A side panel of painted steel on an indoor carrier needs a smooth black skin that also hides a 60 GHz radar sensor and lets it see out. The panel's face is bounded by z 55 and 365 above the floor, by a door gap at y −70.5 from the vehicle's middle, and by a slanted front edge that runs from y −758 at the top to y −993 at the bottom. The sensor looks through an opening 170 x 88 mm in the steel, centred on y −560, z 301. An emergency stop button with a 29 mm collar sits on the steel at y −675, z 333, and must stay free to work. One is needed per vehicle, 60 a year.

The skin must pass radar, so it can't be metal. Black ABS sheet, 2 mm thick, needs no paint and is laser-cut to outline without a mould. How much signal it costs at 60 GHz has to be measured with the real sensor.

The outline follows the panel but stops 0.5 mm inside its top, bottom and slanted front edges, so the plastic doesn't stand over the seams and catch. At the door it ends flush with the panel.

There is no hole at the radar: the sheet runs unbroken over the steel's opening. The one hole, 31 mm in diameter, goes round the stop button. It leaves 1 mm all round the 29 mm collar, so the button clamps on steel and never on plastic. Both faces are flat, which gives an even bed for adhesive.

Black alone would miss one need: ISO 13850 asks for a yellow background behind the emergency stop button. So a ring of self-adhesive yellow plastic film, 31 mm inside and 55 mm outside, is stuck on the skin's outer face round the hole, and shows 12 mm of yellow all round. The ring ends 2.5 mm short of the radar's opening.

The model, in CadQuery:

```python
"""Right facing."""

from math import cos, hypot, radians, sin, tan
import cadquery as cq

PLATE_13 = 12.7
PLATE_19 = 19.05
SEAM = 1.5  # gap between two covers
CASTOR_H = 310
BEAM_H = 101.6
BEAM_Z = CASTOR_H + PLATE_19
BEAM_TOP = BEAM_Z + BEAM_H
DECK_TOP = BEAM_TOP + PLATE_13
MAT_X = 739
MAT_SHOULDER = 814
CORNER_ANGLE = 17
RIM = 22
RIM_Z = DECK_TOP
SIDE_X, BAND_Z = 797, 365
CHEEK_LEAN = 12.5
DOOR_Y, DOOR_W = 135, 405
STOP_Y, STOP_Z = -675, 333
SKIRT_Z = 55
FACING, BUTTON_WAY = 2, 31

RIM_X = MAT_X + RIM
RIM_SHOULDER = MAT_SHOULDER + RIM * tan(radians(CORNER_ANGLE / 2))


def mitre_y(z):
    """Where the facing ends at height z, half a seam and 0.5 short of the mitre with the leaning corner cover."""
    c, s, t = cos(radians(CORNER_ANGLE)), sin(radians(CORNER_ANGLE)), tan(radians(CHEEK_LEAN))
    gap = (SEAM / 2 + 0.5) * hypot(hypot(1, t) - c, s, t)
    return -RIM_SHOULDER + (c * (SIDE_X - RIM_X) + t * (z - RIM_Z) + gap) / s


def make_right_facing():
    """The black plastic skin of a side panel, through which its radar scanner looks; it lies on x = 0.

    A ring of yellow film, 31 inside and 55 outside, is stuck on its outer face round the stop button's hole; the film is not drawn.
    """
    jamb = DOOR_Y - (DOOR_W / 2 + 2 * SEAM)
    bottom, top = SKIRT_Z + 0.5, BAND_Z - 0.5
    return (
        cq.Workplane("YZ")
        .polyline([(mitre_y(bottom), bottom), (jamb, bottom), (jamb, top), (mitre_y(top), top)])
        .close()
        .moveTo(STOP_Y, STOP_Z)
        .circle(BUTTON_WAY / 2)
        .extrude(FACING)
    )


result = make_right_facing()
```
